Design the lid of a small PP check valve. Its datum is the valve housing's open rim. Below the rim is a round recess, 13.6 mm across and 2 deep, with a ledge that narrows to 12.3 mm; the lid is fixed there for good and must be gas-tight round its edge.

A light spring, 3.4 mm outside and 3.0 inside, stands against the lid's inner face and must stay central. Within the spring, the stem of the moving poppet, 2.6 mm across, ends 5 mm from that face when the valve is shut. The poppet must stop after 2 mm of lift.

Nitrogen, 5 l/min, passes through the lid. Upstream the throat is 6 mm across, and the lid should not be tighter. In some valves a filter disc lies flat on the rim. Quantity: 12,000 a year.

One spigot does two jobs. It is 2.6 mm across, so it centres the spring with 0.2 mm a side, and 3 mm long, so the stem meets it after 5 - 3 = 2 mm.

The lid is a disc 13.6 mm across, injection moulded in PP because it is welded to a PP housing. Five holes of 3 mm on a radius of 4.1 lie between the spring and the ledge. Together they open 35 mm², more than the 28 mm² of the 6 mm throat.

The recess is 2 mm deep, but the disc is only 1.4 thick. The remaining 0.6 mm lets the gas spread under a filter that lies on the rim; with a flush lid it would pass only opposite the five holes.

The model, in build123d:

```python
"""Valve cap. The origin lies at the centre of its inner face, 2 mm below the housing's rim; z points outward, to the rim."""

from math import radians, tan
from build123d import *

DRAFT = 1.2
UP = (Align.CENTER, Align.CENTER, Align.MIN)
VALVE_R = 8
VALVE_WALL = 2
DISH = 0.6
STEM_R = 1.3
SPIGOT = 3


def peg(plane, radius, depth, at=((0, 0),), mode=Mode.ADD, angle=DRAFT):
    """Drafted round bosses or holes."""
    add([plane * Pos(*place) * Solid.make_cone(radius, radius - depth * tan(radians(angle)), depth) for place in at], mode=mode)


def below(z):
    """Looks down, so that y runs the other way."""
    return Plane((0, 0, z), x_dir=(1, 0, 0), z_dir=(0, 0, -1))


with BuildPart() as cap:
    Cylinder(VALVE_R - VALVE_WALL + 0.8, VALVE_WALL - DISH, align=UP)  # as welded, without the rim that melts
    peg(below(0), STEM_R, SPIGOT)  # centres the spring and stops the poppet
    with PolarLocations(4.1, 5):
        Cylinder(1.5, VALVE_WALL, align=UP, mode=Mode.SUBTRACT)

result = cap.part
```
